- Rocks a toy dog's hind leg; it passes from the drive through the body's wall to the leg.
- Datum: the hip axis; x outward from the dog's middle.
- Turns on a fixed ABS stub, 8 to 8.16 across, from the gearbox's face at x 15.2 out to x 23.
- A drive rod (6.6 bore, 2.2 thick, x 18.6 to 20.8) pushes 14 mm above the axis with up to 64 N. A 9 mm washer and 2.6 x 6 screw keep it on.
- Body wall: x 24.4 to 26, with a 12.3 hole.
- A notched disc, 2.4 thick, is pressed on at x 26.4. Its hole is a 9.14 square with corners cut to 11.34.
- The leg's bore turns outside the disc; it narrows from 9.26 across at the disc to 9.07 at its outer end. Its spring pushes outward with 52 N on a 15 mm washer at x 38.7, held by a 2.6 x 8 screw.
- Swings 12 degrees each way, 1.4 times a second; 200,000 a year.

The lever joins a bearing, a crank arm, a drive square and a spindle, all on one axis, so I mould it in one piece. PA6 takes the shocks of a forced leg and runs greased on the ABS stub.

The arm lies at x 15.5 to 18.4, close to the gearbox, and carries a 6.4 pin for the rod. The pin ends at x 21, so the rod keeps 0.2 at each side under its washer. At 64 N the arm passes 64 x 14 = 0.9 N m to the hub.

A 13.6 boss stops 0.2 short of the body's wall, and the arm 0.3 short of the gearbox. Those two faces hold the lever in place endways without a clip. An 11.9 hub then passes through the 12.3 hole.

The disc is pressed on a square 9.2 across its flats, 0.06 oversize, so the leg's setting has no play. Beyond it the spindle tapers from 9.1 to 8.85 for the mould. A 5 mm core behind the screw's hole keeps the thick axis from sinking.

The model, in build123d:

```python
"""Hind lever. The hip axis is z here, so z is the brief's x, outward from the dog's middle; the arm points up, to +y."""

import math
from build123d import *

WALL = 1.6
DRAFT = 0.6
FIT = 0.2
SCREW_LONG = 8
PILOT_D = 2.1
PLAN = Plane.XY
HIND_ARM = 14
CRANK_PIN_D = 6.4
CRANK_X = (15.5, 18.5)
ROD_X = (18.6, 20.8)
HIND_PIN_END = ROD_X[1] + 0.2
HIP_PIVOT_END = 23
HUB_D = 12
PIVOT_D = 8
SPINDLE_D = 8.85
SPINDLE_CORE = 5
KEY_AF, KEY_D = 9.2, 11.4  # a lever's square: across its flats and its corners
CLICK_T = 2.4
HIND_HUB_X = 26.4
SPINDLE_END = 12.3
HIP_FLOOR = 26


def polygon(corners, radius=0):
    face = Face(Wire.make_polygon([Vector(*c) for c in corners]))
    face = face.fillet_2d(radius, face.vertices()) if radius else face
    return face if face.normal_at().Z > 0 else -face


def paired(half):
    """An outline that is the same left and right."""
    return [*half, *((-u, v) for u, v in reversed(half) if u)]


def prism(plane, face, start, end, draft=0):
    """The face drawn out between two offsets of the plane; with draft it grows toward the end."""
    face, way = plane.offset(start) * face, plane.z_dir * (end - start)
    if not draft:
        return Solid.extrude(face, way)
    outline = face.outer_wire()
    wider = outline.offset_2d(way.length * math.tan(math.radians(draft)), kind=Kind.INTERSECTION)
    return Solid.make_loft([outline, wider.translate(way)], ruled=True)


def post(plane, at, d, start, end, draft=DRAFT):
    """A round post or hole: d across at the start, and growing by the draft toward the end."""
    foot = Plane(plane.from_local_coords((*at, start)), x_dir=plane.y_dir.rotate(Axis((0, 0, 0), plane.z_dir), 20), z_dir=plane.z_dir * (end - start))
    long = abs(end - start)
    return Solid.make_cone(d / 2, d / 2 + long * math.tan(math.radians(draft)), long, foot) if draft else Solid.make_cylinder(d / 2, long, foot)


def pilot(plane, at, start, end):
    """The hole for a tapping screw, with its lead-in."""
    return [post(plane, at, PILOT_D + 0.05, start, end, -DRAFT), post(plane, at, PILOT_D - 0.2, start + math.copysign(0.45, end - start), start, 45)]


def link_outline(long, d0, d1):
    """Two eyes, the second at -y, and the web between them."""
    with BuildSketch() as link:
        Circle(d0 / 2)
        with Locations((0, -long)):
            Circle(d1 / 2)
        add(polygon(paired([(d1 / 2 - 0.5, -long), (d0 / 2 - 1, 0)])))
    return link.face()


def lever_key(by=0):
    with BuildSketch() as key:
        Circle(KEY_D / 2 + by)
        Rectangle(KEY_AF + 2 * by, KEY_AF + 2 * by, mode=Mode.INTERSECT)
    return key.face()


def lever_end(start, hub):
    """A lever's hub through the torso's wall, the square on which its click disc is pressed, and the leg's spindle."""
    with BuildPart() as end:
        add([post(PLAN, (0, 0), HUB_D - 0.1, hub, start), post(PLAN, (0, 0), SPINDLE_D, hub + SPINDLE_END, hub)])
        chamfer(end.edges().sort_by(Axis.Z)[-1], 0.4)
        add(prism(PLAN, lever_key(), hub, hub + CLICK_T - 0.1))
    return end.part


def lever_bores(start, hub):
    """The core from inside, and the pilot for the leg's screw."""
    step = hub + SPINDLE_END - SCREW_LONG
    return [post(PLAN, (0, 0), SPINDLE_CORE, step, start), *pilot(PLAN, (0, 0), hub + SPINDLE_END, step - 1)]


pin, pivot_end = (0, HIND_ARM), HIP_PIVOT_END + 0.4
with BuildPart() as lever:
    add(prism(PLAN, Rot(0, 0, 180) * link_outline(HIND_ARM, HUB_D + 1, CRANK_PIN_D + 3), CRANK_X[0], CRANK_X[1] - 0.1))
    add([post(PLAN, (0, 0), HUB_D + 1.6, HIP_FLOOR - WALL - 0.2, CRANK_X[0], 2 * DRAFT), lever_end(CRANK_X[1], HIND_HUB_X),
         post(PLAN, pin, CRANK_PIN_D, CRANK_X[0], HIND_PIN_END, 0)])
    add([post(PLAN, (0, 0), PIVOT_D + FIT, pivot_end, CRANK_X[0]), *lever_bores(pivot_end - 1, HIND_HUB_X),
         *pilot(PLAN, pin, HIND_PIN_END, CRANK_X[0])], mode=Mode.SUBTRACT)

result = lever.part
```
